- The wheel carries one corner of a 66 kg robot on a top bar of rebar mesh. Wheels on the other side steer, so this one must tolerate bars up to 25 mm out of place.
- Bars: 8 to 12 mm, ribbed, with cross bars directly beneath.
- Running diameter 138 mm, as on the steering side.
- It sits on a steel hub. Measured from the middle of the running surface toward the robot, the hub's 26 mm spigot runs from 5 to 41 mm. Its 52 mm flange lies outside the 5 mm plane, with four 5.5 mm holes on a 41 mm circle.
- The slot above is 88 mm wide.
- At worst 340 N, and 12 N m before it slips.
- Mass counts: four people carry the robot.
- Outdoors, abrasive; 100 a year.

A bar 12 mm wide and 25 mm off needs at least 62 mm of tread. I make it 70, which allows 29 mm either way. Flanges 6 mm thick and 8 mm deep catch a bar that strays further, and stay no deeper than an 8 mm bar. The total of 82 mm leaves 3 mm on each side in the slot.

A wheel this wide decides the material. It has about 830 cm³, or 1.2 kg in acetal against 6.5 kg in steel. It doesn't steer, so the bar wanders over the tread and spreads the wear. It is turned from a sawn blank.

Acetal would creep under a key and a clamping screw, so the steel hub takes both. The wheel has only a 26 mm bore and four M5 threads, 17 mm deep in a 36 mm web. At 12 N m each screw sees 12/0.0205/4 = 146 N. A 108 mm pocket on the outside makes room for the hub's flange and leaves a 15 mm rim.

The model, in CadQuery:

```python
"""Support wheel. z = 0 is the middle of the tread, which is wide to take up errors in the bars' spacing."""

import cadquery as cq

PITCH = {2: 0.4, 2.5: 0.45, 3: 0.5, 4: 0.7, 5: 0.8, 6: 1, 8: 1.25, 10: 1.5, 12: 1.75}
LEAD = 0.4  # lead-in of bores and spigots
TREAD_D, FLANGE_D, FLANGE_T, TRACK = 138, 154, 6, 400
TREAD_W = 70
RIM_BORE = 120
SUPPORT_WEB_Y = -195
WHEEL_HUB_D = 26
WHEEL_HUB_BOLTS = 41


def half_section(*corners):
    """The outline of a turned piece from (diameter, z) corners; a third number chamfers that corner."""
    points = [cq.Vector(c[0] / 2, c[1]) for c in corners]
    outline = []
    for k, corner in enumerate(corners):
        beside = points[k - 1], points[(k + 1) % len(points)]
        outline += [points[k] + (p - points[k]).normalized() * corner[2] for p in beside] if len(corner) > 2 else [points[k]]
    return cq.Workplane("XZ").polyline(outline).close()


def tapped(places, d, depth):
    """A blind thread, drilled two pitches deeper."""
    thread = places.circle(d / 2).extrude(depth)
    drill = places.circle((d - PITCH[d]) / 2).extrude(depth + 2 * PITCH[d])
    return thread.union(drill)


half, web = TREAD_W / 2 + FLANGE_T, SUPPORT_WEB_Y + TRACK / 2
wheel = half_section((WHEEL_HUB_D, half, LEAD), (FLANGE_D, half, 1), (FLANGE_D, TREAD_W / 2, 2), (TREAD_D, TREAD_W / 2), (TREAD_D, -TREAD_W / 2), (FLANGE_D, -TREAD_W / 2, 2),
                     (FLANGE_D, -half, 1), (RIM_BORE - 12, -half, 1), (RIM_BORE - 12, web), (WHEEL_HUB_D, web, LEAD)).revolve(360, (0, 0), (0, 1))
bolts = cq.Workplane("XY", origin=(0, 0, web)).polarArray(WHEEL_HUB_BOLTS / 2, 45, 360, 4)
wheel = wheel.cut(tapped(bolts, 5, 17))

result = wheel
```
